A belt-driven carriage runs along this piece in a resin printer. Measure from its mid-length and from the height of the belt pulleys' axes. Two hardened rods, 6 mm thick, lie along it at 21.5 mm either side and 4 up; the rollers' rims come in to 23.5. The belt is 15 wide, its runs 9.5 above and below the axis. A clamp 28 wide travels with the upper run and hangs down to 2.2 above the axis. End blocks meet the piece at 283 each way, with M5 screws 9 either side and 21 below. Two pads support it 27 below, at -190 and 210, each with M6 screws 12.5 either side of a 4 mm dowel. Each roller bears up to 100 N, and the whole carriage about 100 N at mid-span. Forty are needed a year.

The belt sets the section. I mill a 45 x 45 bar of 6061 aluminium with a trough 30 wide for the clamp and, under it, a channel 18 wide for the returning belt. That leaves a floor of 14 mm, enough for the M6 threads and the dowel holes.

The rods lie in grooves open to the side, 4 of their 6 mm deep, so they can be laid in and bonded along their whole length. Between groove and trough 3.5 mm of wall remains. The sides stand at 22.5, 1 mm clear of the rollers' rims.

Between the pads the span is 400 mm. With about 180,000 mm⁴, 100 N in the middle sags it 100 x 400³ / (48 x 70,000 x 180,000) = 0.01 mm. The grooves are milled by measuring from the foot, so both rods keep one height.

The part in CadQuery (millimetres):

```python
"""Rail."""

import cadquery as cq

PITCH = {3: 0.5, 4: 0.7, 5: 0.8, 6: 1.0}
DOWEL_FIT = 4.03
LEAD_IN = 0.3
GRID = 25
RAIL_L, RAIL_W, RAIL_TOP, RAIL_BOTTOM = 566, 45, 18, -27
TROUGH_W, TROUGH_Z = 30, 1
CHANNEL_W, CHANNEL_Z = 18, -13  # the belt's return
RAIL_PORTS = [(-9, -21), (9, -21)]
ROD_D = 6
ROD_Y = 21.5
ROD_Z = 4
ROD_PLAY = 0.04
PAD_XS = (-190, 210)
PAD_SCREWS = [x + k * GRID / 2 for x in PAD_XS for k in (-1, 1)]


def tapped(body, face, points, m, depth):
    """Blind threads, with two pitches of the tap drill's hole under them."""
    for d, deep in ((m, depth), (m - PITCH[m], depth + 2 * PITCH[m])):
        body = body.faces(face).workplane(origin=(0, 0, 0)).pushPoints(points).hole(d, deep)
    return body


rail = (
    cq.Workplane("YZ")
    .polyline(
        [
            (-RAIL_W / 2, RAIL_BOTTOM),
            (RAIL_W / 2, RAIL_BOTTOM),
            (RAIL_W / 2, RAIL_TOP),
            (TROUGH_W / 2, RAIL_TOP),
            (TROUGH_W / 2, TROUGH_Z),
            (CHANNEL_W / 2, TROUGH_Z),
            (CHANNEL_W / 2, CHANNEL_Z),
            (-CHANNEL_W / 2, CHANNEL_Z),
            (-CHANNEL_W / 2, TROUGH_Z),
            (-TROUGH_W / 2, TROUGH_Z),
            (-TROUGH_W / 2, RAIL_TOP),
            (-RAIL_W / 2, RAIL_TOP),
        ]
    )
    .close()
    .extrude(RAIL_L / 2, both=True)
)

# the rods are laid in from the side and bonded
rods = (
    cq.Workplane("YZ")
    .pushPoints([(-ROD_Y - ROD_D / 2, ROD_Z), (ROD_Y + ROD_D / 2, ROD_Z)])
    .slot2D(2 * ROD_D + ROD_PLAY, ROD_D + ROD_PLAY)
    .extrude(RAIL_L / 2, both=True)
)
rail = rail.cut(rods)

rail = tapped(rail, ">X", RAIL_PORTS, 5, 14)
rail = tapped(rail, "<X", RAIL_PORTS, 5, 14)

rail = (
    rail.faces("<Z")
    .workplane(origin=(0, 0, 0))
    .pushPoints([(x, 0) for x in PAD_SCREWS])
    .hole(6, CHANNEL_Z - RAIL_BOTTOM)
    .faces("<Z")
    .workplane(origin=(0, 0, 0))
    .pushPoints([(x, 0) for x in PAD_XS])
    .cskHole(DOWEL_FIT, DOWEL_FIT + 2 * LEAD_IN, 90, CHANNEL_Z - RAIL_BOTTOM)
)

result = rail
```
